A hydraulic cylinder swings a plough's beam to set the furrow width. Its base eye is pinned between two of these lugs, which stand on the back of a sledge plate.

- Pin: 40 mm, upright, with its axis 118 mm behind the sledge plate.
- Cylinder eye: 44 mm wide and 76 mm in diameter; the lugs stand 46 mm apart. From 42 mm behind the pin's axis the cylinder is 87 mm and more in diameter.
- Force: 90 kN push or 68 kN pull, nearly square to the sledge plate and shared by both lugs.
- The sledge plate ends 58 mm to one side of the pin's axis. On the other side an opening for hoses, with a round end, begins 87 mm away midway between the lugs, and 94 mm away at their inner faces.
- Stones and wet soil fly about.
- 1,000 a year.

The force runs almost straight from the pin into the sledge, so a flat plate on edge is enough. It is laser-cut from 20 mm S355 and welded on; the hole is masked when the sledge is painted.

Each lug takes 45 kN, which presses the 40 mm hole with 45,000 / (40 x 20) = 56 MPa. The nose is rounded at 39 mm and leaves at least 20 mm of steel round the hole. It ends 40 mm behind the pin's axis, 2 mm short of the cylinder's wide end. In a pull, 34 kN crosses a net section of about 44 x 20 mm, or 39 MPa.

The foot is 130 mm long. It reaches 40 mm to the side where the sledge ends, which leaves 18 mm there for the weld, and 90 mm to the other, just short of the hose opening. One edge therefore slopes. The plate is the same from both faces, so it serves above and below.

The part in FreeCAD (millimetres):

```python
"""Sledge lug."""

import FreeCAD as App
import Part
from FreeCAD import Vector

HUB_AT, SEAT_AT = (440, 250), (220, -30)  # x and y on the plough: the sledge is placed from the first, and the pin's axis has the x of the second
THICK = 20
HEAVY = 25
SLAB = 40
RAIL = (40, 110, 8)
SKIM, SLIDE_PLAY = 1.5, 0.25  # milled off the sliding faces after welding; on each side of the sledge
RAIL_BACK = SKIM - SLAB - RAIL[0]
SLEDGE_BACK = RAIL_BACK - SLIDE_PLAY + SKIM - HEAVY
EYE_BORE = 40
SLEDGE_X = HUB_AT[0] - SEAT_AT[0] + SLEDGE_BACK

corners = [(SLEDGE_X, -90), (SLEDGE_X, 40), (-40, 40), (-40, -28)]

outline = Part.makePolygon([Vector(x, y, -THICK / 2) for x, y in corners + corners[:1]])
lug = Part.Face(outline).extrude(Vector(0, 0, THICK))
eye_edges = [e for e in lug.Edges if e.BoundBox.ZLength > THICK / 2 and e.BoundBox.XMax < 0]
lug = lug.makeFillet(39, eye_edges)

result = lug.cut(Part.makeCylinder(EYE_BORE / 2, THICK + 2, Vector(0, 0, -THICK / 2 - 1)))
Part.show(result)
```
